In a centrifuge's lid lock, this link lets one motor-driven crank swing two hooks together. It hangs on the hooks' 5.94 mm pins, 440 mm apart, which have 8.3 mm between head and clip, 4.76 mm of it taken by the hook; the crank's 5 mm pin, 385 mm from one of them and 55 mm from the other, lies on their line at both ends of the stroke, and in between it moves the link 16 mm sideways and rises up to 8.8 mm above that line. The crank has to stop exactly at both of these dead centres, its 8 mm throw and the motor's 2 Nm give 250 N at mid-stroke, which may all go to one hook if it sticks, and the dry housing takes 2,000 links a year.

The crank's pin moves up and down as well as sideways, so it runs in an upright slot, 5.4 mm wide and 15.4 mm long. The slot's lower end lies 2.5 mm below the line of the hook pins, just where the crank pin's underside arrives at either dead centre. The slot therefore stops the crank at both ends with no separate stops. About 1.6 mm stays free above the pin at its highest.

The bar is laser-cut from 3.04 mm S235 sheet and zinc-plated. It fits the hook pins with 0.5 mm of end play. At 16 mm wide it buckles between the hooks at about π² x 210,000 x 37.5 / 440² = 400 N, above the crank's 250 N at mid-stroke. Near a dead centre the crank can push harder, so a hook that sticks there is to be tested. A 2 mm sheet would buckle at about 115 N.

Round the slot the bar rises to 19 mm above the pin line, which leaves 6 mm of steel over the slot. The two pin holes are reamed to 6 mm.

The model, in build123d:

```python
"""Latch bar."""

from math import radians, sin, tan
from build123d import *

Z = Vector(0, 0, 1)
CUT = Mode.SUBTRACT
PLATE = 3.04
STRIKE_YS = (-220, 220)
LATCH_YS = [y - 5 for y in STRIKE_YS]  # each hook pulls straight over its pivot
CRANK_Y = 160


def at(point, way=Z):
    return Location(Plane(point, z_dir=way))


def rods(d, length, starts, way=Z, mode=Mode.ADD):
    with Locations(*[at(p, way) for p in starts]):
        Cylinder(d / 2, length, align=(Align.CENTER, Align.CENTER, Align.MIN), mode=mode)


def holes(d, depth, starts, way=Z):
    rods(d, depth, starts, way, CUT)


def outline(*corners):
    """A face through corners (x, y) or (x, y, radius)."""
    points, spans = [Vector(c[:2]) for c in corners], []
    for i, (p, c) in enumerate(zip(points, corners)):
        a, b = ((points[k % len(points)] - p).normalized() for k in (i - 1, i + 1))
        r, half = sum(c[2:]), radians(a.get_angle(b)) / 2
        spans.append((p + a * r / tan(half), p + (a + b).normalized() * r * (1 / sin(half) - 1), p + b * r / tan(half)) if r else (p,))
    edges = [Edge.make_three_point_arc(*s) for s in spans if len(s) == 3]
    edges += [Edge.make_line(s[-1], t[0]) for s, t in zip(spans, spans[1:] + spans[:1])]
    face = Face(Wire(edges))
    return face if face.normal_at().Z > 0 else -face


def rounded(size, r, centres=((0, 0),)):
    with BuildSketch() as sketch, Locations(*centres):
        if 2 * r < min(size):
            RectangleRounded(*size, r)
        else:
            SlotOverall(max(size), min(size), rotation=90 * (size[1] > size[0]))
    return sketch.sketch


def prism(face, plane, start, end, mode=Mode.ADD, taper=0):
    """Extrudes a face between two levels over a plane. On SIDE the face is in (x, z) and the levels are y."""
    way = -plane.z_dir if plane is SIDE else plane.z_dir
    faces = (Pos(way * start) * (plane * face)).faces()
    way *= 1 if end > start else -1
    extrude([f if f.normal_at().dot(way) > 0 else -f for f in faces], abs(end - start), way, taper=taper, mode=mode)


SIDE = Plane.XZ
PLAN = Plane.XY

(left, right), y = LATCH_YS, CRANK_Y
with BuildPart() as bar:
    prism(outline((left - 9, -8, 6), (right + 9, -8, 6), (right + 9, 8, 6), (y + 16, 8, 3), (y + 9, 19, 3), (y - 9, 19, 3),
                  (y - 16, 8, 3), (left - 9, 8, 6)), PLAN, 0, PLATE)
    holes(6, PLATE, [(left, 0), (right, 0)])
    prism(rounded((5.4, 15.4), 2.7, [(y, 5.18)]), PLAN, 0, PLATE, CUT)  # the slot's foot stops the crank at both dead centres

result = bar.part
```
